This housing carries the controls of a guitar pedal, screens them from hum, and takes a 500 N stamp at the footswitch; 20,000 a year are needed, for dry stages. From the centre of its open bottom rim (x along, y across, z up), it meets a 111 × 61 mm lid with M3 screws at x ±51.5, y ±26.5 reaching z 6.3, and takes a 7 mm potentiometer bushing at x −34.5 (shoulder z 26.1, tab 7.8 mm outward), a 6.3 mm lamp bezel at x 9, and a 12 mm switch bushing at x 23.5 (16 mm washer at z 25.7, case from x 15). Jack ferrules of 9 mm enter both long sides at x −3.5, z 16.7, to noses ending at y ±26.7 behind 0.5 mm washers; an 11 mm adapter grip enters at +y, x −22, z 15.1; and a battery with snap, 51.5 mm long, lies across x 32 to 49.5, up to z 24.75.

Screening and a stamp call for metal, and 20,000 a year pays for a die, so I cast it in zinc and drill the holes afterwards. The walls are 1.7 mm with 1.5° draft.

The top is 2.4 mm thick, with its inside at z 26.1 to meet the potentiometer. A 0.4 mm seat reaches down to the switch's washer. Between lamp and switch case hangs a rib 9 mm deep, which stiffens the top against the stamp.

A drafted wall leans, so each jack hole gets square seats inside and out, 2.6 mm apart. The inner ones lie at y ±27.25, which leaves 0.55 mm for each 0.5 mm washer. The adapter hole is 12 mm.

An end stop 3.2 mm long leaves 53 mm for the battery. The four corner bosses are threaded 7.5 mm deep. One is scalloped for the battery's corner, which leaves 1.0 mm beside its thread.

CAD program (CadQuery, mm):

```python
"""Housing. Open below; the rim is z = 0. Each jack is clamped between two square seats in the leaning wall."""

import cadquery as cq
from math import cos, radians, sin, tan

length, width, housing_h, lid_h = 111, 61, 28.5, 4
corner_r, edge_r, box_draft = 4, 2.5, 1.5
wall = 1.7
top_t = 2.4
inside_r = 0.8
boss_r = 3
boss_blend = 1.8
rib_x, rib_l, rib_t, rib_h, battery_rib_h = 13.8, 52, 1.6, 9, 0.9
rib_draft, rib_runout, rib_r = 2, 60, 0.4
screw_d = 3
tap_drill, tap_depth, drill_depth, tap_mouth_d = 2.5, 7.5, 9.5, 3.2
knob_x, jack_x, led_x, switch_x, jack_drop = -34.5, -3.5, 9, 23.5, 11.8
socket_x = -22
pot_hole, tab_hole, led_hole, switch_hole = 7.4, 3.4, 6.5, 12.4
jack_hole, jack_seat_d, jack_seat_depth = 9.5, 13, 0.65
socket_hole = 12  # an adapter plug's grip, up to 11 across, passes the wall and stops on the socket
jack_boss_w, jack_boss_t, jack_boss_flare, jack_wall, nose_seat_w = 19, 1.6, 8, 2.6, 23
nut_t = 2
switch_washer_d = 16
washer_t = 0.5
case_l = 17
case_h = 14
cover_t = 0.6
tab_offset = 7.8
jack_axis = 8.1
socket_axis = 6.5
battery_t = 17.5
stop_x, stop_t, stop_h = 37, 1.2, 3.2  # an end stop that leaves 53 for battery and snap
scallop_d, scallop_cut, scallop_angle, scallop_h = 9.5, 0.5, 37, 25  # clears the battery's corner
top_z = lid_h + housing_h
ceiling_z = top_z - top_t
jack_z = top_z - jack_drop
board_top = jack_z - jack_axis
socket_z = board_top + socket_axis
inner_nut_z = board_top + case_h + cover_t  # run down tight on the footswitch's cover
switch_seat_h = ceiling_z - inner_nut_z - nut_t - washer_t
battery_x = switch_x + (case_l + battery_t) / 2
jack_seat_y = width / 2 - jack_seat_depth
nose_seat_y = jack_seat_y - jack_wall
nose_seat_h = jack_z + jack_seat_d / 2 - lid_h
screw_x, screw_y = length / 2 - corner_r, width / 2 - corner_r
screw_places = [(-screw_x, -screw_y), (screw_x, -screw_y), (screw_x, screw_y), (-screw_x, screw_y)]
scallop_run = boss_r - scallop_cut + scallop_d / 2
scallop_at = (screw_x - scallop_run * cos(radians(scallop_angle)), scallop_run * sin(radians(scallop_angle)) - screw_y)
top_holes = {"locating tab": (knob_x - tab_offset, tab_hole), "potentiometer": (knob_x, pot_hole),
             "lamp": (led_x, led_hole), "footswitch": (switch_x, switch_hole)}


def drafted(outline, height, angle, edge):
    """An outline extruded up from z = 0, with its sides leaning in and its far edge rounded."""
    return (
        cq.Workplane("XY")
        .placeSketch(outline)
        .extrude(height, taper=angle)
        .faces(">Z")
        .edges()
        .fillet(edge)
    )


def rim_outline():
    return cq.Sketch().rect(length, width).vertices().fillet(corner_r).reset()


def room_outline():
    """The inside of the box at its rim, round the four corner bosses."""
    reach = 2 * (corner_r + boss_r)
    return (
        cq.Sketch()
        .rect(length - 2 * wall, width - 2 * wall)
        .rarray(length, width, 2, 2)
        .rect(reach, reach, mode="s")
        .reset()
        .vertices("not (<X or >X or <Y or >Y)")
        .fillet(boss_r)
        .reset()
        .vertices("<X or >X or <Y or >Y")
        .fillet(boss_blend)
        .reset()
    )


def housing_outside():
    return drafted(rim_outline(), housing_h, box_draft, edge_r)


def rib(height):
    """Hanging from z = 0; its ends run out short of the walls."""

    def profile(plane, size, angle):
        top = size / 2
        bottom = top - height * tan(radians(angle))
        return cq.Workplane(plane).polyline([(-top, 0), (-bottom, -height), (bottom, -height), (top, 0)]).close()

    across = profile("XZ", rib_t, rib_draft).extrude(rib_l, both=True)
    along = profile("YZ", rib_l, rib_runout).extrude(rib_t, both=True)
    return across.intersect(along)


def housing_room():
    """The room inside, less seats for jacks and footswitch, a rib that bears the foot, and two that stop the battery."""
    low = jack_z - lid_h - jack_boss_w / 2
    wide = jack_boss_w / 2 + (housing_h - low) * tan(radians(jack_boss_flare))
    leaning = cq.Plane(
        origin=(jack_x, width / 2 - wall + 0.1, 0),
        xDir=(1, 0, 0),
        normal=(0, -cos(radians(box_draft)), -sin(radians(box_draft))),
    )
    boss = (
        cq.Workplane(leaning)
        .polyline([(-jack_boss_w / 2, low), (jack_boss_w / 2, low), (wide, housing_h), (-wide, housing_h)])
        .close()
        .extrude(jack_boss_t + 0.1, taper=50)
    )
    stop_root = cq.selectors.BoxSelector(
        (stop_x - stop_t, -width / 2, -1), (stop_x + stop_t, wall - width / 2 + 0.1, 1)
    )
    outline = (
        room_outline()
        .push([(stop_x, wall - width / 2)])
        .slot(2 * stop_h - stop_t, stop_t, angle=90, mode="s")
        .reset()
        .vertices(stop_root)
        .fillet(boss_blend)
        .reset()
    )
    room = drafted(outline, housing_h - top_t, box_draft, inside_r)
    room = room.cut(boss).cut(boss.mirror("XZ"))
    for x, height in ((rib_x, rib_h), (battery_x, battery_rib_h)):
        room = room.cut(rib(height).translate((x, 0, housing_h - top_t)))
    ceiling = room.faces(">Z").val()
    rib_roots = [edge for wire in ceiling.innerWires() for edge in wire.Edges()]
    room = room.newObject(rib_roots).fillet(rib_r)
    switch_seat = cq.Solid.makeCone(
        switch_washer_d / 2,
        switch_washer_d / 2 + switch_seat_h,
        switch_seat_h,
        pnt=cq.Vector(switch_x, 0, housing_h - top_t - switch_seat_h),
    )
    return room.cut(cq.Workplane(obj=switch_seat))


housing = housing_outside().cut(housing_room())

for x, d in top_holes.values():
    housing = housing.cut(cq.Workplane("XY").center(x, 0).circle(d / 2).extrude(housing_h + 1))

housing = housing.cut(
    cq.Workplane("XY").center(jack_x, 0).rect(nose_seat_w, 2 * nose_seat_y).extrude(nose_seat_h)
)
housing = housing.cut(cq.Workplane("XY").center(*scallop_at).circle(scallop_d / 2).extrude(scallop_h))

for side in (-1, 1):
    jack_seat = cq.Workplane("XZ", origin=(jack_x, side * jack_seat_y, jack_z - lid_h))
    housing = housing.cut(jack_seat.circle(jack_seat_d / 2).extrude(-side * wall))
    housing = housing.cut(jack_seat.circle(jack_hole / 2).extrude(side * 2 * wall))

housing = housing.cut(
    cq.Workplane("XZ", origin=(socket_x, width / 2, socket_z - lid_h)).circle(socket_hole / 2).extrude(2 * wall)
)

housing = (
    housing.faces("<Z")
    .workplane(origin=(0, 0, 0))
    .pushPoints(screw_places)
    .hole(tap_drill, drill_depth)
    .pushPoints(screw_places)
    .cskHole(screw_d, tap_mouth_d, 90, tap_depth)
)

result = housing
```
